A slide on a robot's bridge is driven by a pinion that runs along this toothed bar.

- Pinion: module 2, 30 teeth, 20 degree pressure angle, vertical axis 30 mm from the pitch line.
- Its toothed face reaches from 1 mm above the seat described below to 25 mm under it.
- The pinion travels 1,020 mm between buffers, and must stay in full mesh.
- Seat: the ground underside of a steel bar 1,920 mm long. It spans 4 to 24 mm behind the pitch line. M6 screws and 6 mm dowels enter it from below along its middle, 14 mm behind the pitch line.
- Force along the teeth: 750 N steady, 2,260 N peak.
- Foam dust, light oil.
- 24 a year.

The teeth see reversing loads and dirt, so they need a hard surface: C45 square bar, toothed, induction hardened and ground.

A 24 × 24 mm bar leaves the pinion 1 mm wider than the rack on both sides. At the peak the tooth root carries about 2,260 / (24 × 2 × 0.48) = 98 N/mm².

The rack has 180 teeth, so it is 180 × 6.283 = 1,131 mm long, in one piece. That is 55 mm more than the travel at each end, and avoids a joint.

Nine 7 mm holes take the screws, one every 20 teeth. They lie 8 mm from the back, which leaves 8 mm of steel between hole and tooth roots. The clearance lets the rack be set parallel to the slide's rail. Two dowel holes, 880 mm apart, are then reamed together with the seat, and the dowels hold that position.

The model, in build123d:

```python
"""Y rack, drawn upside down: z = 0 is the face on the seat, and z runs down from there.

x runs from the back toward the pinion, with the pitch line at x = 22; y runs along the teeth from the middle.
"""

import math
from collections import namedtuple
from build123d import *

UP, DOWN, OUT, IN, BACK, FRONT = (Vector(v) for v in ((0, 0, 1), (0, 0, -1), (1, 0, 0), (-1, 0, 0), (0, 1, 0), (0, -1, 0)))
STANDING = (Align.CENTER, Align.CENTER, Align.MIN)
Holes = namedtuple("Holes", "kind d points way depth through pitch")


def grid(xs, ys, z=0):
    return [(x, y, z) for x in xs for y in ys]


def both(size, middle=0):
    return (middle - size, middle + size)


def row(count, pitch):
    return [(k - (count - 1) / 2) * pitch for k in range(count)]


def drilled(d, points, way, depth, through=True):
    return Holes("drill", d, points, way, depth, through, None)


def reamed(d, points, way, depth, through=True):
    return Holes("ream", d, points, way, depth, through, None)


MODULE = 2
PRESSURE_ANGLE = 20
TOOTH_PITCH = MODULE * math.pi
RACK, X_RACK_TEETH, Y_RACK_TEETH, TEETH_PER_SCREW = 24, 320, 180, 20
RACK_LINE, RACK_SCREW_LINE = RACK - MODULE, 8
X_RACK_SCREWS, Y_RACK_SCREWS = (row(teeth // TEETH_PER_SCREW, TEETH_PER_SCREW * TOOTH_PITCH) for teeth in (X_RACK_TEETH, Y_RACK_TEETH))
X_RACK_DOWELS = both(880)
Y_RACK_DOWELS = both(440)
X_RACK_HOLES, Y_RACK_HOLES = ([drilled(7, grid([RACK_SCREW_LINE], screws, RACK), DOWN, RACK), reamed(6, grid([RACK_SCREW_LINE], dowels, RACK), DOWN, RACK)]
                              for screws, dowels in ((X_RACK_SCREWS, X_RACK_DOWELS), (Y_RACK_SCREWS, Y_RACK_DOWELS)))


def boss(d, length, points=((0, 0, 0),), way=UP, mode=Mode.ADD):
    with Locations(*(Plane(p, z_dir=way) for p in points)):
        Cylinder(d / 2, length, align=STANDING, mode=mode)


def bore(d, length, points=((0, 0, 0),), way=UP):
    boss(d, length, points, way, Mode.SUBTRACT)


def drill(table):
    for holes in table:
        if holes.kind == "lead":
            with Locations(*(Plane(p, z_dir=holes.way) for p in holes.points)):
                Cone(holes.d / 2 + holes.depth * math.tan(math.radians(30)), holes.d / 2, holes.depth, align=STANDING, mode=Mode.SUBTRACT)
        else:
            bore(holes.d, holes.depth, holes.points, holes.way)


teeth = Y_RACK_TEETH
table = Y_RACK_HOLES
relief = 0

lean = math.tan(math.radians(PRESSURE_ANGLE))
root, mouth = TOOTH_PITCH / 4 - 1.25 * MODULE * lean, TOOTH_PITCH / 4 + MODULE * lean
with BuildPart() as part:
    with BuildSketch():
        Rectangle(RACK, teeth * TOOTH_PITCH - 2 * relief, align=(Align.MIN, Align.CENTER))
        with Locations(*((RACK_LINE, y) for y in row(teeth + 1, TOOTH_PITCH))):
            Polygon((-1.25 * MODULE, -root), (MODULE, -mouth), (MODULE, mouth), (-1.25 * MODULE, root), align=None, mode=Mode.SUBTRACT)
    extrude(amount=RACK)
    drill(table)

result = part.part
```
